- One of two parallel bars that carry the head of a tapping arm and swing 31° above and below level.
- Datum: rear pivot axis, x forward, z up.
- Pivots at x = 0 and 524, each on a 16 mm pin in two flanged bushes (18 outside, 12 long, flange 24 × 1), between plates 62 apart.
- A gas spring pushes with about 860 N on a 12 mm cross pin at (262, -7). It comes from (27, -70) with the bar level, and its tube is 19 in diameter.
- A rubber pad, 30 long and 58 wide, is glued underneath at x = 501, with its top at z = -28. It presses with 2.1 kN at the ends of the swing.
- Five cables of 4 to 7 mm run from end to end, below the pivot pins and above the spring. A trunking, 40 × 16, glued under the upper web from x = 75 to 445, keeps them off the spring, and rubber edging covers the lower web's ends.
- A side push of 200 N, 730 ahead of the rear pivot, is shared by both bars.
- Oil and chips; 300 a year.

The bar has to hold bushes, hide cables and swallow a gas spring, so it is a hollow extrusion, 60 × 56 mm in 6063-T6. The side walls are 6 mm to seat the bushes; the webs are 3.

The highest stress is in the lower web, under the pad. There 2.1 kN on 30 × 58 mm is 1.2 MPa. A strip of web held at both walls, 48 apart, takes 1.2 × 48² / 12 = 230 N mm per mm of its width; over 3² / 6 = 1.5 mm² that is 154 MPa. 6063-T6 yields at 170, and the web around the pad helps, so it holds, but the web must not be made thinner.

The side push is not critical. At the rear of the spring's opening it leaves about 67 N m on this bar, or 4 MPa.

The spring meets the bar at only 15° when level, so the lower web is opened from x = 55 to 300, 30 mm wide. The upper part of the hollow stays free for cables.

Both ends are rounded about their pivots. The lower web stops under each pivot; left longer, its end would rise into the cables as the bar swings.

Shallow spot faces set the distance over the bush flanges at 61.6 mm. The side play is then 0.2 mm each way, as long as the extrusion is at least 59.6 wide; below that the spot faces find no metal. So its width is ordered as 60 +1/0. The bush seats are reamed in line.

CAD program (build123d, mm):

```python
"""Upper bar."""

from build123d import *

LEAD_IN = 0.5
BUSH_OD = 18
BUSH_WALL = 1
BLOCK_W = 62
BAR_L, BAR_H, BAR_W = 524, 56, 60
BAR_SIDE, BAR_WEB, BAR_CORNER = 6, 3, 1
FLANGE_SEAT_D, BUSH_PLAY = 25, 0.2  # spot face under each bush, so that the extrusion's width doesn't set the play
BUSH_Y = BLOCK_W / 2 - BUSH_PLAY - BUSH_WALL
UPPER_OPENING = (55, 300, 30)
NOTCH_W, NOTCH_R = 46, 6.5  # the bottom web ends square under each pivot
PIN_D = 12
SPRING_PIN = (BAR_L / 2, -7)  # on the upper bar
UP = (Align.CENTER, Align.CENTER, Align.MIN)
TO_Y = Rot(-90, 0, 0)
TO_NEAR = Rot(90, 0, 0)


def both_sides(frame, y):
    """Places on the near and the far side, with z pointing outward."""
    return [frame * Pos(0, -y, 0) * TO_NEAR, frame * Pos(0, y, 0) * TO_Y]


def half_section(*points):
    """A sketch of (radius, z) points, to be revolved about z."""
    with BuildSketch(Plane.XZ) as section:
        Polygon(*points, align=None)
    return section.sketch


def sink(*points):
    """Cuts a hole of that half section below each current location."""
    with BuildPart() as cutter:
        revolve(half_section(*points), Axis.Z)
    add(cutter.part, mode=Mode.SUBTRACT)


def seat(d, depth, lead_in=LEAD_IN):
    """A flat-bottomed fitting bore with its lead-in."""
    sink((0, 0), (d / 2 + lead_in, 0), (d / 2, -lead_in), (d / 2, -depth), (0, -depth))


PLAIN_SEAT = (FLANGE_SEAT_D, BUSH_Y)
opening = UPPER_OPENING
side = -1
front_seat = PLAIN_SEAT
nose = 0
pins = [SPRING_PIN]

start, end, width = opening
with BuildPart() as bar:
    with BuildSketch(Plane.YZ.offset(-BAR_H / 2)):
        RectangleRounded(BAR_W, BAR_H, BAR_CORNER)
        RectangleRounded(BAR_W - 2 * BAR_SIDE, BAR_H - 2 * BAR_WEB, BAR_CORNER, mode=Mode.SUBTRACT)
    extrude(amount=BAR_L + 2 * BAR_H)
    with BuildSketch(Plane.XZ):
        with Locations((BAR_L / 2, 0)):
            SlotCenterToCenter(BAR_L, BAR_H)
        Rectangle(BAR_L + nose, BAR_H, align=(Align.MIN, Align.CENTER))
    extrude(amount=BAR_W, both=True, mode=Mode.INTERSECT)
    with BuildSketch():
        with Locations(((start + end) / 2, 0)):
            SlotOverall(end - start, width)
    extrude(amount=side * BAR_H, mode=Mode.SUBTRACT)
    with BuildSketch():
        with Locations((-BAR_H / 2, 0), (BAR_L + BAR_H / 2, 0)):
            RectangleRounded(BAR_H, NOTCH_W, NOTCH_R)
    extrude(amount=-BAR_H, mode=Mode.SUBTRACT)
    for x, (d, y) in ((0, PLAIN_SEAT), (BAR_L, front_seat)):
        with Locations(*both_sides(Pos(x, 0, 0), y)):
            Cylinder(d / 2, BAR_SIDE, align=UP, mode=Mode.SUBTRACT)
            seat(BUSH_OD, BAR_SIDE, BUSH_WALL)
    for x, z in pins:
        with Locations(*both_sides(Pos(x, 0, z), BAR_W / 2)):
            seat(PIN_D, BAR_SIDE)

result = bar.part
```
